A hydraulic cylinder that runs out a boom's first stage is held at each end by a pin through its eye. The eye has a 25 mm bore and is 41 mm wide; it sits between two 10 mm lugs, also bored 25 mm, whose outer faces are 62 mm apart. The cylinder pushes with up to 40 kN and pulls with 37, the eye turns only slightly, and the pin must come out with hand tools after years outdoors. With two per machine, make 120 a year.

Taken as a simple beam, the pin sees 20 kN × 15.75 mm = 315 N·m in its middle, and 315,000 / 1,534 = 205 MPa. Shear beside the eye is about 46 MPa, with the end thread taken off the section. Quenched and tempered 42CrMo4 carries this easily and resists scoring.

I turn it to 24.95 mm, so that it slides through three 25 mm bores by hand, with 1 mm chamfers to find the far lug. It is zinc-plated, about 8 µm thick, which still leaves 0.03 mm of play, and goes in with grease, so that it does not rust fast in the bores. Each end has an M8 thread, 18 mm deep, for a screwed cap wider than the bore.

The length is 61.6 mm, 0.2 short of each lug's outer face. The caps therefore seat on the lugs and do not jam on the pin. To take it out, one cap is unscrewed and the pin is pushed through.

CAD program (OpenSCAD, mm):

```openscad
// Telescope pin.

$fn = 96;

RUN = 0.05;
END_PLAY = 0.2;
PITCH = 1.25;  // M8
TELE_EYE = 25;
TELE_LUG_Y = 21;
TELE_LUG_T = 10;

d = TELE_EYE;
half = TELE_LUG_Y + TELE_LUG_T;
end = half - END_PLAY;

// A turned piece with chamfers on the round edges of its two end faces.
module turned(d, z0, z1, size) {
    r = d / 2;
    rotate_extrude()
        polygon([
            [0, z0], [r - size, z0], [r, z0 + size],
            [r, z1 - size], [r - size, z1], [0, z1]
        ]);
}

// A hole that enters at the origin and runs down along -z.
module drilled(d, depth) {
    translate([0, 0, -depth])
        cylinder(d = d, h = depth + 1);
}

// Blind thread, with the core hole three pitches deeper.
module tapped(d, depth) {
    drilled(d, depth);
    drilled(round((d - PITCH + 0.01) * 10) / 10, depth + 3 * PITCH);
}

difference() {
    turned(d - RUN, -end, end, 1);
    for (side = [0, 1])
        mirror([0, 0, side])
            translate([0, 0, end])
                tapped(8, 18);
}
```
